- Job: cylinder, frame and mount of a small two-finger air gripper; 4,000 a year.
- Datum: rear face and cylinder axis.
- Inside: two opposed pistons with 16 mm lip seals, 16.4 mm across when free. They enter from the front; air enters between them 18.1 mm from the rear. The seals work at 10.6 to 16.1 mm and from 20.9 mm onward.
- Rear closure: a 3 mm cap with a 17 mm seat, its outer face at 2.5 mm.
- Front: two fingers, 8 mm thick, on 2.97 mm shafts at 41 mm, 8 mm either side of the axis. Behind them moves the front piston's thrust plate, a 15.5 mm disc with wings 7.6 mm wide and 30 mm across; it reaches back to 30.5 mm.
- Mounts: 17 H9 recess, 1.5 deep; rear M4 diagonal on 26 x 15; broad-face M4 24 apart, passing M3 bolts; narrow-face M4 15 apart.
- Ports M5, both on one narrow face: S feeds the room between the pistons, O vents the spring's room behind them. O's duct is shut at the rear by a 2 mm ball, and its cross hole by an M3 plug.
- Switch slots with 4 mm neck, 5 mm inside, 7 mm deep.
- Labels: 30 x 8 mm, 0.1 thick, one sunk in each broad face.
- 0.6 MPa, -10 to 60 °C.
- Room: 48 x 38 x 25 mm; weight matters.

The switch slots run the full length, so an extruded 6063-T6 bar brings them free. At 4,000 pieces that is about 180 m of bar a year. It is sawn, machined from six sides, honed and hard anodised.

The section is 34 x 22 mm. Slots 7.1 mm deep leave 1.9 mm to the 16 mm cylinder, and the broad-face threads end in them, so M3 bolts can pass.

The seals decide the bore's details. The front mouth is 17 mm with a 30 degree lead, wider than the free lips. The air hole breaks into a 16.8 mm relief groove with the same ramps, so no lip scrapes its edge. The groove spans 16.5 to 19.7 mm, between the two working zones.

An 8.1 mm slot from 30 mm forward takes the fingers and the thrust plate, and leaves two cheeks, 6.95 mm thick outside the bore, to carry both ends of each shaft. A set screw from each narrow face locks its shaft.

The model, in build123d:

```python
"""Body."""

from math import radians, tan
from build123d import *

BODY_L, BODY_W, BODY_T = 44.6, 34, 22
CORNER, EDGE = 0.5, 0.4  # chamfers along the bar, and round its ends
GROOVE = [(0, 4.8), (0.2, 4.4), (1.1, 4.4), (1.5, 4), (3.4, 4), (3.7, 5), (7.1, 5)]  # depth, width
GROOVE_R = 0.4
BORE = 16  # H9, honed, and polished to Ra 0.4 after anodising
RECESS_D, RECESS_L = 17, 1.5  # locating recess, 17 H9
CAP_SEAT = 5.6
CLIP_GROOVE_D, CLIP_GROOVE_W = 17.8, 1.1  # DIN 472, bore 17
MOUTH_D = 17
LEAD_IN = 30  # degrees, wherever a seal enters a bore
CLIP_RAMP_L = (CLIP_GROOVE_D - RECESS_D) / 2 / tan(radians(LEAD_IN))  # the circlip groove's unloaded flank leads the cap's gasket into its seat
LEAD = 0.3  # chamfer wherever one piece is put into another
SLOT_X, SLOT_W, SLOT_EDGE = 30, 8.1, 0.5
PIVOT_X, PIVOT_Y, PIVOT_D, PIVOT_SINK = 41, 8, 3, 3.5
DRILL_POINT = 140
FACE_TAP = (4, 0.7, 4.5, 8.5)  # M4 from each broad face into the groove; an M3 bolt passes right through
REAR_TAP = (4, 0.7, 4.5, 8)  # M4
SIDE_TAP = (4, 0.7, 4.5, 6.5)  # M4
LOCK_TAP = (3, 0.5, 3.4, 7.2)  # M3
PORT_TAP = (5, 0.8, 5, 4.5)  # M5 x 0.8 air ports, for face-sealing fittings to ISO 16030
PLUG_TAP = (3, 0.5, 3.1, 4.3)  # M3
TAP_LEAD, TAP_CLEAR = 3, 1.5  # pitches: the tap's tip beyond the full thread
FACE_X, FACE_Y = 23.3, 12
REAR_Y, MOUNT_Z = 13, 7.5
SIDE_X = 28.3
PORT_X, PORT_Z = 18.1, 6  # O lies above the groove, S below it
PLUG_X = 6
AIR_D, AIR_DEPTH = 1.5, 13.2
RELIEF_D, RELIEF_W = 16.8, 1.9  # S breaks into this ramped groove, so that the rear piston's seal goes in clear of the hole's edge
DUCT_D, DUCT_Y, DUCT_L = 1.7, 13, 16.5
BALL_SINK = 2.2
BALL_SEAT_D, BALL_SEAT_L = 1.85, 1.6  # the ball swages its seat in the drilled hole
LABEL_L = 30
LABEL_W = 8
LABEL_X = 7.1
LABEL_SUNK, LABEL_GAP, LABEL_SEAT_R = 0.15, 0.25, 1.2  # each label lies just under its mounting face, which seats on metal
FACE_HOLES = [(FACE_X, side * FACE_Y) for side in (-1, 1)]  # x, y
PIVOTS = [(PIVOT_X, side * PIVOT_Y) for side in (-1, 1)]  # x, y
REAR_HOLES = [(side * REAR_Y, side * MOUNT_Z) for side in (-1, 1)]  # y, z
SIDE_HOLES = [(SIDE_X, side * MOUNT_Z) for side in (-1, 1)]  # x, z
PORTS = [(PORT_X, side * PORT_Z) for side in (-1, 1)]  # x, z


def turned(points):
    """A solid of revolution about z, from a half section of (radius, z)."""
    with BuildPart() as solid:
        with BuildSketch(Plane.XZ):
            with BuildLine():
                Polyline(points, close=True)
            make_face()
        revolve(axis=Axis.Z)
    return solid.part


def point_length(d):
    return d / 2 / tan(radians(DRILL_POINT / 2))


def drilled(d, depth):
    """The room that a drill leaves, from z = 0 downward."""
    return turned([(0, 0), (d / 2, 0), (d / 2, -depth), (0, -depth - point_length(d))])


def tap_depths(tap):
    """How deep the tap's tip goes, and how deep the drill."""
    _, pitch, _, length = tap
    return length + TAP_LEAD * pitch, length + (TAP_LEAD + TAP_CLEAR) * pitch


def tapped(tap):
    """The room of a countersunk, tapped hole, from z = 0 downward."""
    d, pitch, sink, _ = tap
    core, (tip, depth) = d - pitch, tap_depths(tap)
    mouth = [(sink / 2, 0), (d / 2, (d - sink) / 2)] if sink > d else [(d / 2, 0)]
    return turned([(0, 0), *mouth, (d / 2, -tip), (core / 2, -tip), (core / 2, -depth), (0, -depth - point_length(core))])


def countersunk(d):
    return turned([(0, 0), (d / 2, 0), (0, -d / 2)])


def ring_groove(outer, root, start, width):
    """The four corners of a groove in a half section."""
    return [(outer / 2, start), (root / 2, start), (root / 2, start + width), (outer / 2, start + width)]


def facing(point, outward):
    return Plane(origin=point, z_dir=outward)


def bar_outline():
    with BuildSketch() as bar:
        Rectangle(BODY_W, BODY_T)
        chamfer(bar.vertices(), CORNER)
    return bar.sketch


def switch_grooves():
    with BuildSketch() as grooves:
        with BuildLine():
            wall = [(BODY_W / 2 - depth, width / 2) for depth, width in GROOVE]
            Polyline(*wall, *[(y, -z) for y, z in reversed(wall)], close=True)
        make_face()
        fillet(grooves.vertices().group_by(Axis.X)[0], GROOVE_R)
        mirror(about=Plane.YZ)
    return grooves.sketch


def label_seat():
    with BuildSketch() as seat:
        with Locations((LABEL_X, 0)):
            RectangleRounded(LABEL_W + 2 * LABEL_GAP, LABEL_L + 2 * LABEL_GAP, LABEL_SEAT_R)
    return seat.sketch


lead, ramp = [(d - BORE) / 2 / tan(radians(LEAD_IN)) for d in (MOUTH_D, RELIEF_D)]
near, far = PORT_X - RELIEF_W / 2, PORT_X + RELIEF_W / 2
relief = [(BORE / 2, near - ramp), (RELIEF_D / 2, near), (RELIEF_D / 2, far), (BORE / 2, far + ramp)]
side, top = BODY_W / 2, BODY_T / 2
with BuildPart() as body:
    extrude(Plane.YZ * bar_outline(), BODY_L)
    chamfer(body.faces().filter_by(Axis.X).edges(), EDGE)
    extrude(Plane.YZ * switch_grooves(), BODY_L, mode=Mode.SUBTRACT)
    # Recess, circlip groove with its ramp, cap seat, cylinder with its relief, and the wider mouth
    with Locations(Plane.YZ):
        add(turned([(0, 0), (RECESS_D / 2 + LEAD, 0), (RECESS_D / 2, LEAD),
                    *ring_groove(RECESS_D, CLIP_GROOVE_D, RECESS_L, CLIP_GROOVE_W)[:3], (RECESS_D / 2, RECESS_L + CLIP_GROOVE_W + CLIP_RAMP_L),
                    (RECESS_D / 2, CAP_SEAT), (BORE / 2, CAP_SEAT), *relief, (BORE / 2, SLOT_X - lead), (MOUTH_D / 2, SLOT_X),
                    (MOUTH_D / 2, BODY_L - EDGE), (MOUTH_D / 2 + EDGE, BODY_L), (0, BODY_L)]), mode=Mode.SUBTRACT)
    # The slot for the fingers, chamfered where it leaves the narrow faces
    with BuildSketch(Plane.YZ.offset(SLOT_X)):
        Rectangle(BODY_W, SLOT_W)
        with Locations([(a * side, b * SLOT_W / 2) for a in (-1, 1) for b in (-1, 1)]):
            RegularPolygon(SLOT_EDGE, 4)
    extrude(amount=BODY_L - SLOT_X, mode=Mode.SUBTRACT)
    # Pivot holes, and the set screw for each: in the upper cheek on the port side, in the lower one opposite
    with Locations(PIVOTS):
        Hole(PIVOT_D / 2)
    with Locations([facing((x, y, way * top), (0, 0, way)) for x, y in PIVOTS for way in (-1, 1)]):
        add(countersunk(PIVOT_SINK), mode=Mode.SUBTRACT)
    with Locations([facing((PIVOT_X, way * side, -way * MOUNT_Z), (0, way, 0)) for way in (-1, 1)]):
        add(tapped(LOCK_TAP), mode=Mode.SUBTRACT)
    # Mounting threads on four sides
    with Locations([facing((x, y, way * top), (0, 0, way)) for x, y in FACE_HOLES for way in (-1, 1)]):
        add(tapped(FACE_TAP), mode=Mode.SUBTRACT)
    with Locations([facing((0, y, z), (-1, 0, 0)) for y, z in REAR_HOLES]):
        add(tapped(REAR_TAP), mode=Mode.SUBTRACT)
    with Locations([facing((x, side, z), (0, 1, 0)) for x, z in SIDE_HOLES]):
        add(tapped(SIDE_TAP), mode=Mode.SUBTRACT)
    # Ports, the plug's seat, and the air ways
    with Locations([facing((x, -side, z), (0, -1, 0)) for x, z in PORTS]):
        add(tapped(PORT_TAP), mode=Mode.SUBTRACT)
    with Locations(facing((PLUG_X, -side, PORT_Z), (0, -1, 0))):
        add(tapped(PLUG_TAP), mode=Mode.SUBTRACT)
    with Locations(facing((PLUG_X, -side, PORT_Z), (0, -1, 0)), facing((PORT_X, -side, -PORT_Z), (0, -1, 0))):
        add(drilled(AIR_D, AIR_DEPTH), mode=Mode.SUBTRACT)
    with Locations(facing((0, -DUCT_Y, PORT_Z), (-1, 0, 0))):
        add(drilled(DUCT_D, DUCT_L), mode=Mode.SUBTRACT)
        add(drilled(BALL_SEAT_D, BALL_SEAT_L), mode=Mode.SUBTRACT)
        add(countersunk(BALL_SINK), mode=Mode.SUBTRACT)
    for way in (-1, 1):
        extrude(Plane.XY.offset(way * top) * label_seat(), -way * LABEL_SUNK, mode=Mode.SUBTRACT)

result = body.part
```
